Every connection to a robot arm enters through one panel at the back of its base. The panel closes a cable box and carries these bought items, whose arrangement is open:

- main socket: cut-out 62 × 35 mm, flange 93 × 43, four M4 at ±41.5 and ±16;
- two air unions M12 and a signal socket M16;
- battery holder: body 49 × 52 mm, rim 55 × 72, four M3 at ±12 and ±31.5; its cells are changed from outside;
- circuit board 40 × 82 mm on the inside, four M3 at ±15.5 and ±37.

Datum: the centre of the box's mouth. The rim measures 132 × 154 mm with 8 mm corner radii, and has M4 threads at (±59, ±70). Inside, 123 mm of width is free, and the height from −72 to +69.

The panel must be earthed. Plugs are pulled by hand. Indoors, IP20.

Everything here is a hole in a flat plate, so 2 mm DC01, laser-cut without a bend, does the job and takes pressed-in fasteners.

The main socket is the widest item and gets the bottom, centred 50 mm below the middle. The signal socket and air unions stand in a row above it at −13. The upper half is shared: the board on the left seen from behind, the battery holder on the right. The holder's opening has 0.6 mm of play, and its cells come out without removing the panel.

Once the panel is on, nobody can hold a nut behind it. The main socket therefore gets self-clinching M4 nuts in 5.4 mm holes, and the board and holder get M3 standoffs and nuts in 4.2 mm holes.

An M4 stud at (53, −30) takes the earth lead. The sheet round it stays free of powder coating, or the contact would be insulated.

CAD program (build123d, mm):

```python
"""Rear panel."""

from types import SimpleNamespace as Sizes
from build123d import *

CLEAR = {3: 3.4, 4: 4.5, 5: 5.5, 6: 6.6, 10: 11}
SHEET = 2
CLINCH_HOLE, STANDOFF_HOLE = 5.4, 4.2  # self-clinching nuts M4; standoffs and nuts M3


def corners(x, y, about=(0, 0)):
    """Four points, x and y to each side of a centre."""
    return [(about[0] + i * x, about[1] + j * y) for i, j in ((-1, -1), (1, -1), (1, 1), (-1, 1))]


BOX = Sizes(width=132, height=154, depth=82, z=95, corner=8, wall=4.5, roof=8, floor=7, boss=16)
PANEL_SCREWS = corners(59, 70)
MAIN_SOCKET = Sizes(at=(0, -50), cut=(62, 35), flange=(93, 43), screws=corners(41.5, 16), tail=10, hood=(73, 43, 45), entry=26, gland=8, earth=(24, -11), earth_depth=8)  # heavy-duty housing, size 10 B
PANEL_AIR, PANEL_USER, PANEL_EARTH = [(22, -13), (42, -13)], (0, -13), (53, -30)
BATTERY = Sizes(at=(28, 32), size=(52, 49, 12.2), floor=1.5, cells=4, pitch=11.5, cell=(10.3, 44.3), rim=(72, 55), thick=2.5, screws=corners(31.5, 12), play=0.6, tag=4)  # four AAA cells, changed from outside
BASE_BOARD = Sizes(at=(-33, 20), size=(40, 82), holes=corners(15.5, 37))
AIR_HOLE = 12.2
USER_HOLE = 16.2
ON = (Align.CENTER, Align.CENTER, Align.MIN)


def level(z):
    return Plane.XY.offset(z)


def rounds(points, d, z0, z1, mode=Mode.ADD, plane=Plane.XY):
    """Cylinders between two heights over a plane."""
    with Locations(*[plane.location * Pos(x, y, min(z0, z1)) for x, y in points]):
        Cylinder(d / 2, abs(z1 - z0), align=ON, mode=mode)


def holes(points, d, z0, z1, plane=Plane.XY):
    rounds(points, d, z0, z1, Mode.SUBTRACT, plane)


def pad(length, width, corner, z=0, at=(0, 0)):
    with BuildSketch(level(z)) as sketch:
        with Locations(at):
            RectangleRounded(length, width, corner)
    return sketch.sketch


def moved(points, by):
    return [(x + by[0], y + by[1]) for x, y in points]


with BuildPart() as panel:
    extrude(pad(BOX.width, BOX.height, BOX.corner), amount=SHEET)
    extrude(pad(*MAIN_SOCKET.cut, 2, at=MAIN_SOCKET.at), amount=SHEET, mode=Mode.SUBTRACT)
    holes(PANEL_SCREWS, CLEAR[4], 0, SHEET)
    holes(PANEL_AIR, AIR_HOLE, 0, SHEET)
    holes([PANEL_USER], USER_HOLE, 0, SHEET)
    holes([PANEL_EARTH], 4, 0, SHEET)  # the sheet round the earth stud, the standoffs and the user socket's nut is masked for coating
    holes(moved(MAIN_SOCKET.screws, MAIN_SOCKET.at), CLINCH_HOLE, 0, SHEET)
    holes(moved(BASE_BOARD.holes, BASE_BOARD.at), STANDOFF_HOLE, 0, SHEET)
    extrude(pad(BATTERY.size[1] + BATTERY.play, BATTERY.size[0] + BATTERY.play, 1, at=BATTERY.at), amount=SHEET, mode=Mode.SUBTRACT)
    holes(moved([(y, x) for x, y in BATTERY.screws], BATTERY.at), STANDOFF_HOLE, 0, SHEET)

result = panel.part
```
